A hatch in a robot's connector box. It carries the encoder backup battery and its circuit board on its inner side, so that both come out with it. Datum: the hatch's centre, x across, y along.
- Opening 68 × 106 mm in a flat steel panel, with M4 threads on 77 × 100 mm.
- Board, 60 × 40 mm, centred on (0, −30), on four press-in M3 standoffs of 4.2 mm shank, on 52 × 32 mm.
- Battery, 50 mm across and 26 mm along, centred on (0, 22), under a strap with M3 screws at (0, 0) and (0, 44).
- Everything on the plate must pass the opening.
- Load: a 40 g battery and light handling.
- Dusty workshop; 1,500 a year.

The job is a flat lid with two sets of fixings, so it is laser-cut from DC01 sheet, then drilled and tapped in a jig, and painted.

At 86 × 122 mm it overlaps the opening by 9 mm at the sides and 8 mm at the ends. That leaves 2.25 mm of metal outside the 4.5 mm screw holes.

The sheet is 3 mm, far more than a 40 g battery needs. The strap's screws set it: they thread straight into the plate, and 3 mm gives an M3 six turns. It also gives the standoffs' shanks a longer grip in their four 4.2 mm holes.

No hole lies where the battery rests, so it bears on flat sheet. The corners have a 4 mm radius.

The part in FreeCAD (millimetres):

```python
"""Battery plate."""

import FreeCAD as App
import Part
from FreeCAD import Vector


def grid(width, height, u=0, v=0):
    return [(u + a * width / 2, v + b * height / 2) for a, b in ((1, 1), (-1, 1), (-1, -1), (1, -1))]


CLEARANCE = {3: 3.4, 4: 4.5, 5: 5.5, 6: 6.6, 8: 9, 10: 11, 12: 13.5, 16: 18}
BATTERY_PLATE = (86, 122, 3)
BATTERY_PLATE_BOLTS = grid(77, 100)
BOARD_V = -30
BATTERY_V = 22
STRAP_BOLTS = [(-22, 0), (22, 0)]


def panel(width, height, thickness, r):
    box = Part.makeBox(width, height, thickness, Vector(-width / 2, -height / 2, 0))
    corners = [e for e in box.Edges if e.BoundBox.ZLength > thickness / 2]
    return box.makeFillet(r, corners)


def drills(spots, d, thickness):
    return [Part.makeCylinder(d / 2, thickness + 2, Vector(u, v, -1)) for u, v in spots]


STANDOFF_D = 4.2
STANDOFF_SPOTS = grid(52, 32, 0, BOARD_V)
HOLDER_SCREW_D = 3
HOLDER_SCREW_SPOTS = [(0, BATTERY_V + u) for u, _ in STRAP_BOLTS]

thickness = BATTERY_PLATE[2]
holes = drills(BATTERY_PLATE_BOLTS, CLEARANCE[4], thickness)
holes += drills(STANDOFF_SPOTS, STANDOFF_D, thickness)
holes += drills(HOLDER_SCREW_SPOTS, HOLDER_SCREW_D, thickness)

result = panel(*BATTERY_PLATE, 4).cut(holes)
Part.show(result)
```
